The shaft of a small brushless motor, which ends in the sun gear of the stage it drives. Stations along the axis, in mm, from the mounting face (plus = rear):
- Three planets, z = -27.9 to -17.9, axes 13.5 mm out: 42 teeth, module 0.5, 20 degrees, shift -0.4. A turning floor lies at -28.5.
- Front bearing, bore 8, from -8.5 to -1.5. It can only be fitted over the gear end.
- Rotor core, bore 10, from 10 to 28, pressed on from the rear.
- Rear bearing, bore 6, from 34.6 to 40.6.
- Encoder hub, bore 4, from 42.5 to 46.8, held by a set screw.

Peak torque is 0.84 N m and top speed 3,000 rpm. A spring loads the bearings with 20 N toward the gear. The gear runs in grease. Plan for 1,500 a year.

Small teeth want a hard skin on a tough core, so the shaft is 16MnCr5: turned on centres, hobbed, cased, and ground on all seats in one holding. Plain ends would give the centres nothing to run in, so each end has a centre hole of 60 degrees, 1 mm drilled, 2.12 mm at the mouth and 1.9 mm deep. The end of the stub, 3.38 mm inside its chamfer, has room for it, and at the gear 1.5 mm of steel is left between its mouth and the tooth roots.

The planets fix 12 teeth (2 × 13.5/0.5 - 42) and a shift of +0.4, which also prevents the undercut that 12 teeth would otherwise have. The tips come to 7.4 mm, so the front bearing passes over them. The gear is 10.5 mm long and covers the planets' full width.

Behind it a 5 mm neck lies just below the 5.15 mm tooth root, and the hob runs out there. At 0.84 N m its shear is 16 × 840 / (π × 5³) = 34 MPa.

An 11.5 mm collar stops the front bearing on one side and the rotor core on the other. The core's seat is 10.03 mm, for a press fit. Behind it the shaft drops to 8.5 mm, then to 6 mm at the rear bearing, so each piece slides freely to its own seat. A 3.98 mm stub carries the encoder hub.

The model, in FreeCAD:

```python
"""Sun shaft. Its origin lies in the mounting face, so that its shoulders are the stations."""

import math
import FreeCAD as App
import Part
from FreeCAD import Vector

EDGE, LEAD = 0.3, 0.5                       # broken edge, lead-in chamfer
PRESS = 0.02
WHEEL_AT = -40.5
WEB = 6.5
DRUM_WALL = 5.5
DRUM_STEP = 2
MODULE, PRESSURE_ANGLE, SHIFT, BACKLASH = 0.5, 20, 0.4, 0.025
SUN_TEETH = 12
SUN_TIP_D = MODULE * (SUN_TEETH + 2 + 2 * SHIFT)
FACE_W = 10.5
SPINDLE_LIP = 1.5
RELIEF_W, RELIEF_DEPTH = 1.1, 0.2           # grinding reliefs
FLANGE_T = 5
PILOT_L = 5.5
FRONT_LIP = 2
HOUSING_L = 41.5
PLATE_RIM = 1
REAR_LIP = 1.2
FRONT_BEARING, REAR_BEARING = (8, 22, 7), (6, 19, 6)        # 608-2RS, 626-2Z
WAVE_GAP = 0.7
LAMINATIONS, LAMINATION_T = 36, 0.5
STACK = LAMINATIONS * LAMINATION_T
NECK_D, NECK_L, COLLAR_D, CORE_SEAT_D, TAIL_D = 5, 6.5, 11.5, 10.03, 8.5
STUB_D, STUB_L, SEAT_OVER = 4, 4, 0.005     # SEAT_OVER: k5
CENTRE_D, CENTRE_MOUTH_D, CENTRE_DEPTH = 1, 2.12, 1.9       # 60 degree centre holes
DRUM_AT = WHEEL_AT + WEB
FLOOR_AT = DRUM_AT + DRUM_WALL
OUTER_BEARING_AT = FLOOR_AT + DRUM_STEP
GEARS_AT = OUTER_BEARING_AT - SPINDLE_LIP
FRONT_BEARING_AT = -FLANGE_T - PILOT_L + FRONT_LIP
STACK_AT = 10
REAR_AT = HOUSING_L + PLATE_RIM
WAVE_AT = REAR_AT - REAR_LIP - WAVE_GAP
REAR_BEARING_AT = WAVE_AT - REAR_BEARING[2]


def polar(radius, angle):
    return Vector(radius * math.cos(math.radians(angle)), radius * math.sin(math.radians(angle)), 0)


def half_section(*corners):
    """The section of a turned piece, from (diameter, z) corners."""
    points = [Vector(d / 2, 0, z) for d, z in corners]
    return Part.Face(Part.makePolygon(points + points[:1]))


def gear_outline(teeth, shift, backlash=BACKLASH, addendum=1, dedendum=1.25):
    """Involute teeth, the first one on +X."""
    alpha, pitch = math.radians(PRESSURE_ANGLE), MODULE * teeth / 2
    base, tip, root = pitch * math.cos(alpha), pitch + MODULE * (addendum + shift), pitch - MODULE * (dedendum - shift)
    thickness = MODULE * (math.pi / 2 + 2 * shift * math.tan(alpha)) - backlash

    def half_angle(radius):
        roll = math.acos(min(base / radius, 1))
        return math.degrees(thickness / (2 * pitch) + math.tan(alpha) - alpha - math.tan(roll) + roll)

    def flank(side):
        """The edges of one flank, from the root to the tip."""
        edges = []
        if root < base:
            edges.append(Part.makeLine(*[polar(r, side * half_angle(foot)) for r in (root, foot)]))
        curve = Part.BSplineCurve()
        curve.interpolate([polar(r, side * half_angle(r)) for r in radii])
        edges.append(curve.toShape())
        return edges

    foot = max(base, root)
    radii = [foot + (tip - foot) * (k / 4) ** 1.5 for k in range(5)]
    step = 360 / teeth
    tip_arc = Part.Arc(*[polar(tip, side * half_angle(tip)) for side in (-1, 0, 1)]).toShape()
    root_arc = Part.Arc(*[polar(root, a) for a in (half_angle(foot), step / 2, step - half_angle(foot))]).toShape()
    tooth = flank(-1) + [tip_arc] + flank(1)[::-1] + [root_arc]
    return Part.Face(Part.Wire([edge.rotated(Vector(0, 0, 0), Vector(0, 0, 1), k * step)
                                for k in range(teeth) for edge in tooth]))


front, rear, stub = FRONT_BEARING[0] + SEAT_OVER, REAR_BEARING[0] + SEAT_OVER, STUB_D - PRESS
neck, collar, end = GEARS_AT + FACE_W, FRONT_BEARING_AT + FRONT_BEARING[2], REAR_AT + STUB_L
sink = (CENTRE_MOUTH_D - CENTRE_D) / 2 / math.tan(math.radians(30))
section = half_section(
    # centre hole: it is turned and ground on these
    (0, GEARS_AT + CENTRE_DEPTH), (CENTRE_D, GEARS_AT + CENTRE_DEPTH),
    (CENTRE_D, GEARS_AT + sink), (CENTRE_MOUTH_D, GEARS_AT),
    # sun and neck
    (SUN_TIP_D - 2 * EDGE, GEARS_AT), (SUN_TIP_D, GEARS_AT + EDGE), (SUN_TIP_D, neck),
    (NECK_D, neck), (NECK_D, neck + NECK_L),
    # front bearing seat, relief and collar
    (front, FRONT_BEARING_AT - LEAD), (front, collar - RELIEF_W),
    (front - 2 * RELIEF_DEPTH, collar - RELIEF_W), (front - 2 * RELIEF_DEPTH, collar),
    (COLLAR_D, collar), (COLLAR_D, STACK_AT),
    # relief and core seat
    (CORE_SEAT_D - 2 * RELIEF_DEPTH, STACK_AT), (CORE_SEAT_D - 2 * RELIEF_DEPTH, STACK_AT + RELIEF_W),
    (CORE_SEAT_D, STACK_AT + RELIEF_W), (CORE_SEAT_D, STACK_AT + STACK - EDGE),
    (CORE_SEAT_D - 2 * EDGE, STACK_AT + STACK),
    # tail, relief and rear bearing seat
    (TAIL_D, STACK_AT + STACK), (TAIL_D, REAR_BEARING_AT),
    (rear - 2 * RELIEF_DEPTH, REAR_BEARING_AT), (rear - 2 * RELIEF_DEPTH, REAR_BEARING_AT + RELIEF_W),
    (rear, REAR_BEARING_AT + RELIEF_W), (rear, REAR_AT - EDGE), (rear - 2 * EDGE, REAR_AT),
    # stub and centre hole
    (stub, REAR_AT), (stub, end - EDGE), (stub - 2 * EDGE, end),
    (CENTRE_MOUTH_D, end), (CENTRE_D, end - sink),
    (CENTRE_D, end - CENTRE_DEPTH), (0, end - CENTRE_DEPTH))
shaft = section.revolve(Vector(0, 0, 0), Vector(0, 0, 1), 360)
shaft.rotate(Vector(0, 0, 0), Vector(0, 0, 1), 180 / SUN_TEETH)     # the seam lies in a tooth gap

# tooth gaps
teeth = gear_outline(SUN_TEETH, SHIFT, addendum=1.1).extrude(Vector(0, 0, FACE_W))
teeth.translate(Vector(0, 0, GEARS_AT))
gaps = Part.makeCylinder(SUN_TIP_D, FACE_W, Vector(0, 0, GEARS_AT)).cut(teeth)

result = shaft.cut(gaps)
Part.show(result)
```
